- Side wall of a quadcopter's rear bay. It also guides a push-button catch and a sprung pin for the canopy.
- Datum: the wall's knee on the floor. Distances run aft along the outer face, inward, and up. The deck is 20 mm up.
- A short facet runs forward from the knee, turned 27° outward. Floor and deck have 3 mm peg holes, 1.5 mm deep in the floor and right through the 3 mm deck: one 41 mm aft and 3.6 mm inward, one 22.5 mm along the facet and 3.6 mm inward.
- Catch: centred 30 mm aft, underside 11.2 mm up. Button 11.4 × 8.5 mm; wings 14.4 mm wide and 2.5 mm thick; two runners, 2.3 mm wide, reach 21 mm inward. It slides 2.2 mm inward against a 4 mm spring that ends 17.2 mm inward.
- Pin: axis 17.3 mm aft, 5.6 mm inward. Collar 5.6 mm, 4 mm high; stem 2.6 mm. Its 4 mm spring is 11 mm long when fitted, and the collar's underside works down to 13.2 mm up.
- Forces: a few newtons. Dust is likely.
- 400 a year.

Both guides open upward and have no undercut, so a plain two-part mould could form them without slides, given some draft. At 400 a year, though, powder printing in PA12 makes them in one piece and saves the cost of a tool.

The wall is 1.8 mm thick, with 2.7 mm pegs that the floor and deck trap. Behind it a cradle with 1.5 mm walls guides the catch with 0.25 mm of play a side. It is open at the top, so the catch drops in and the deck closes it. The pocket for the wings is 2.2 mm longer than they are thick, which sets the travel. Between the runners stands a 6.3 mm post with a 0.7 mm recess for the spring's end.

The pin runs in an 8.6 mm barrel. Its bore is 6.2 mm for the collar, with a step 0.5 mm below the working position as a stop, then 4.6 mm for the spring. A 2.6 mm hole goes on through the bottom and lets out loose powder.

The model, in build123d:

```python
"""Rear right wall."""

from functools import cache
from math import atan2, degrees, radians, tan
from build123d import *

PLATE_T = 3
TRUSS_H = 20
Z_BASE = 11.5
Z_FLOOR = Z_BASE + PLATE_T
Z_CEIL = Z_FLOOR + TRUSS_H
KNEE, HIP, FLANK_END = (36, 43.5), (54.5, 24.5), (21, 93)
WALL_T = 1.8
FACET_LENGTH = 25.8
REAR_FLANK = 45.5
FACET_POST, FACET_SINK = 22.5, 1.6  # the facet sinks from the knee to the post at its end
PEG_D = 2.7
PEG_BOSS = 5
PEG_IN = 3.6
PEG_FLANK = 41
PEG_FACET = 22.5
PEG_DOWN = 1.2
PEG_UP = 2.4
CATCH_AT, CATCH_Z, CATCH_W, CATCH_H = 30, 11.2, 11.4, 8.5
CATCH_TRAVEL = 2.2
CATCH_PLAY = 0.25
WING_W, WING_T, CRADLE_DEPTH, CRADLE_WALL = 14.4, 2.5, 16.5, 1.5
RUNNER_W, RUNNER_END = 2.3, 21  # two runners lie along the spring's post, so that the closing canopy, which pushes the catch inward from above the deck, can't cock it
SPRING_D = 4
SPRING_SEAT = 0.7
LIFTER_AT = (17.3, 5.6)
LIFTER_TRAVEL = 2.8
LIFTER_SPARE = 0.5
LIFTER_PLAY = 0.3
LIFTER_D, LIFTER_H, LIFTER_STEM, BARREL_D = 5.6, 4, (2.6, 3), 8.6
LIFTER_FITTED = 11
Z_LIFTER = Z_CEIL - LIFTER_TRAVEL - LIFTER_H
CUT = Mode.SUBTRACT


def outline(points, radius=0):
    """A polygon with round corners; a third number is that corner's own radius."""
    with BuildSketch() as shape:
        area = sum(a[0] * b[1] - a[1] * b[0] for a, b in zip(points, points[1:] + points[:1]))
        Polygon(*[p[:2] for p in (points if area > 0 else points[::-1])], align=None)
        for x, y, *own in points:
            if r := own[0] if own else radius:
                fillet(shape.vertices().sort_by_distance((x, y, 0))[0], r)
    return shape.sketch


def prism(shape, start, end, plane=Plane.XY, mode=Mode.ADD):
    """Extrudes a sketch between two heights over a plane."""
    return extrude(plane.offset(start) * shape, amount=end - start, dir=plane.z_dir, mode=mode)


def block(xs, ys, zs, plane=Plane.XY, mode=Mode.ADD, radius=0):
    return prism(outline([(xs[0], ys[0]), (xs[1], ys[0]), (xs[1], ys[1]), (xs[0], ys[1])], radius), *zs, plane, mode)


def rod(d, start, end, at=((0, 0),), plane=Plane.XY, mode=Mode.ADD):
    with BuildSketch() as discs:
        with Locations(*at):
            Circle(d / 2)
    return prism(discs.sketch, start, end, plane, mode)


def span(width):
    return -width / 2, width / 2


FLANK_ANGLE = degrees(atan2(FLANK_END[1] - KNEE[1], FLANK_END[0] - KNEE[0]))
FACET_ANGLE = degrees(atan2(KNEE[1] - HIP[1], KNEE[0] - HIP[0]))
FLANK = Plane(Rot(0, 0, FLANK_ANGLE))  # from the knee: x along the wall, y inward
FACET = Plane(Rot(0, 0, FACET_ANGLE))
PEGS = [tuple(FLANK.from_local_coords((PEG_FLANK, PEG_IN)))[:2], tuple(FACET.from_local_coords((-PEG_FACET, PEG_IN)))[:2]]


@cache
def side_wall(length):
    """A wall from the knee along the flank and along the waist facet, pegged into both plates."""
    mitre = WALL_T * tan(radians(FACET_ANGLE - FLANK_ANGLE) / 2)
    corners = [(FLANK, length, 0), (FLANK, 0, 0), (FACET, FACET_SINK - FACET_POST, FACET_SINK), (FACET, -FACET_POST, 0), (FACET, -FACET_LENGTH, 0),
               (FACET, -FACET_LENGTH, WALL_T), (FACET, -FACET_POST, FACET_SINK + WALL_T), (FLANK, -mitre, WALL_T), (FLANK, length, WALL_T)]
    with BuildPart() as wall:
        prism(outline([tuple(plane.from_local_coords((x, y)))[:2] for plane, x, y in corners]), 0, TRUSS_H)
        rod(PEG_BOSS, 0, TRUSS_H, PEGS)
        rod(PEG_D, -PEG_DOWN, TRUSS_H + PEG_UP, PEGS)
        chamfer([edge for z in (0, -1) for edge in wall.edges().group_by(Axis.Z)[z]], 0.4)
    return wall.part


@cache
def make_rear_left_wall():
    """With the cradle in which the catch slides, and the barrel of the lifter."""
    cradle = Plane(FLANK.location * Pos(CATCH_AT, 0, CATCH_Z))
    top, floor = TRUSS_H - CATCH_Z, -CATCH_PLAY
    track, post, track_end = CATCH_W + 2 * CATCH_PLAY, CATCH_W - 2 * (RUNNER_W + CATCH_PLAY), RUNNER_END + CATCH_TRAVEL
    lifter = Z_LIFTER - Z_FLOOR
    with BuildPart() as wall:
        add(side_wall(REAR_FLANK))
        block(span(WING_W + 2 * CATCH_PLAY + 2 * CRADLE_WALL), (WALL_T, CRADLE_DEPTH + SPRING_SEAT + CRADLE_WALL), (floor - CRADLE_WALL, top), cradle)
        block(span(track), (CRADLE_DEPTH, track_end), (floor - CRADLE_WALL, floor), cradle)
        block(span(track), (-1, track_end), (floor, top), cradle, CUT)
        block(span(post), (CRADLE_DEPTH, RUNNER_END), (floor, top), cradle)
        block(span(WING_W + 2 * CATCH_PLAY), (WALL_T, WALL_T + WING_T + CATCH_TRAVEL), (floor, top), cradle, CUT)
        block(span(SPRING_D + 0.4), (CRADLE_DEPTH, CRADLE_DEPTH + SPRING_SEAT), ((CATCH_H - SPRING_D) / 2 - 0.3, top), cradle, CUT)
        rod(BARREL_D, 0, TRUSS_H, [LIFTER_AT], FLANK)
        block((LIFTER_AT[0] - BARREL_D / 4, LIFTER_AT[0] + BARREL_D / 2 + 0.5), (1, LIFTER_AT[1]), (0, TRUSS_H), FLANK)
        rod(LIFTER_D + 2 * LIFTER_PLAY, lifter - LIFTER_SPARE, TRUSS_H, [LIFTER_AT], FLANK, CUT)
        rod(SPRING_D + 2 * LIFTER_PLAY, lifter - LIFTER_FITTED, TRUSS_H, [LIFTER_AT], FLANK, CUT)
        rod(LIFTER_STEM[0], 0, TRUSS_H, [LIFTER_AT], FLANK, CUT)  # lets the powder out
    return wall.part


part = make_rear_left_wall()
plane = Plane.YZ

with BuildPart() as other:
    mirror(part, about=plane)

result = other.part
```
